The hollow top end of a door handle's housing needs a cover that completes the handle's outer shape, 3,000 a year, indoors but sometimes hosed. From the handle's middle on the door's face, the opening runs from 95 mm up to a round end at 140 mm, is 36 mm wide at the base with sides leaning in 2 degrees, and has walls about 2 mm thick whose rim lies 2 mm below a bowed surface of 855 mm radius that peaks 31 mm out, 45 mm below the middle. A landing 6 mm out, with a 3.2 mm hole at 106 mm up that is reached only from behind the housing, is there to hold the cover, which sees no more than knocks and prying fingers and must not come off from the front; a lever turns just below its square end.

Only knocks act on this cover, so it needs no glass fibre. ABS is tough enough and moulds with a smooth face.

The skin is 2 mm thick and fills the step between the housing's rim and the handle's bowed surface. It is 45 mm long, with a square end toward the lever and a round one at the tip. The outer edge has a 1.5 mm radius.

A lip 1.2 mm thick reaches 1.5 mm down inside the housing's walls. It places the cap and stops it from sliding or turning about its single screw.

That screw comes from behind, so nothing can be undone from the front. A boss 6 mm across stands on the landing and takes the clamping force straight down, so the skin isn't pulled in. Its 2.4 mm pilot hole is 9.5 mm deep, for a 2.9 mm tapping screw. The mould is gated at the square end, where the lever hides the mark.

The part in FreeCAD (millimetres):

```python
"""Cap."""

import math

import FreeCAD as App
import Part
from FreeCAD import Vector

FINE_DRAFT = 0.6
HANDLE_L = 280
HANDLE_W = 36
SIDE_DRAFT = 2
EDGE_R = 1.5
CROWN_Y, CROWN_Z, CROWN_R = -45, 31, 855
CAP_Y, CAP_T = 95, 2
WALL = 2.5
BASE_Z = 1
RIM_Z = 6
SMALL_BOSS = 6.5
SMALL_PILOT = 2.4
CAP_SCREW_Y = 106


def crown(below=0):
    """All that lies under the handle's bowed front, lowered by so much."""
    r = CROWN_R - below
    centre_z = CROWN_Z - CROWN_R
    y = 0.75 * HANDLE_L
    x = -2 * HANDLE_W
    bottom = -2 * CROWN_Z
    back = Vector(x, -y, centre_z + math.sqrt(r**2 - (-y - CROWN_Y) ** 2))
    top = Vector(x, CROWN_Y, centre_z + r)
    front = Vector(x, y, centre_z + math.sqrt(r**2 - (y - CROWN_Y) ** 2))
    low_front = Vector(x, y, bottom)
    low_back = Vector(x, -y, bottom)
    bow = Part.Wire([
        Part.Arc(back, top, front).toShape(),
        Part.LineSegment(front, low_front).toShape(),
        Part.LineSegment(low_front, low_back).toShape(),
        Part.LineSegment(low_back, back).toShape(),
    ])
    return Part.Face(bow).extrude(Vector(4 * HANDLE_W, 0, 0))


def slot(inset, z):
    r = HANDLE_W / 2 - inset
    y = (HANDLE_L - HANDLE_W) / 2
    return Part.Wire([
        Part.LineSegment(Vector(r, -y, z), Vector(r, y, z)).toShape(),
        Part.Arc(Vector(r, y, z), Vector(0, y + r, z), Vector(-r, y, z)).toShape(),
        Part.LineSegment(Vector(-r, y, z), Vector(-r, -y, z)).toShape(),
        Part.Arc(Vector(-r, -y, z), Vector(0, -y - r, z), Vector(r, -y, z)).toShape(),
    ])


def handle_body():
    """The outer shape that housing, cap and lever share."""
    draw_in = CROWN_Z * math.tan(math.radians(SIDE_DRAFT))
    body = Part.makeLoft([slot(0, BASE_Z), slot(draw_in, BASE_Z + CROWN_Z)], True, True)
    body = body.common(crown())
    front = max(body.Faces, key=lambda f: f.CenterOfMass.z)
    return body.makeFillet(EDGE_R, front.Edges)


def head_outline(inset):
    r = HANDLE_W / 2 - inset
    y = (HANDLE_L - HANDLE_W) / 2
    start = CAP_Y + inset
    return Part.Face(Part.Wire([
        Part.LineSegment(Vector(-r, start, 0), Vector(r, start, 0)).toShape(),
        Part.LineSegment(Vector(r, start, 0), Vector(r, y, 0)).toShape(),
        Part.Arc(Vector(r, y, 0), Vector(0, y + r, 0), Vector(-r, y, 0)).toShape(),
        Part.LineSegment(Vector(-r, y, 0), Vector(-r, start, 0)).toShape(),
    ]))


def drafted(length):
    return length * math.tan(math.radians(FINE_DRAFT))


# locating lip
up = Vector(0, 0, CROWN_Z)
lip = head_outline(WALL).extrude(up).cut(head_outline(WALL + 1.2).extrude(up))
lip = lip.cut(crown(CAP_T + 1.5))

boss_l = CROWN_Z - RIM_Z
boss = Part.makeCone(
    SMALL_BOSS / 2 - drafted(boss_l), SMALL_BOSS / 2, boss_l, Vector(0, CAP_SCREW_Y, RIM_Z)
)

# hollow under the cap, with lip and boss left standing
hollow = crown(CAP_T).cut(lip).cut(boss)
cap = handle_body().cut(hollow)
cap = cap.common(
    Part.makeBox(2 * HANDLE_W, HANDLE_L, 2 * CROWN_Z, Vector(-HANDLE_W, CAP_Y, 0))
)

pilot = Part.makeCone(
    SMALL_PILOT / 2, SMALL_PILOT / 2 - drafted(9.5), 9.5, Vector(0, CAP_SCREW_Y, RIM_Z)
)
cap = cap.cut(pilot).removeSplitter()

result = cap
Part.show(result)
```
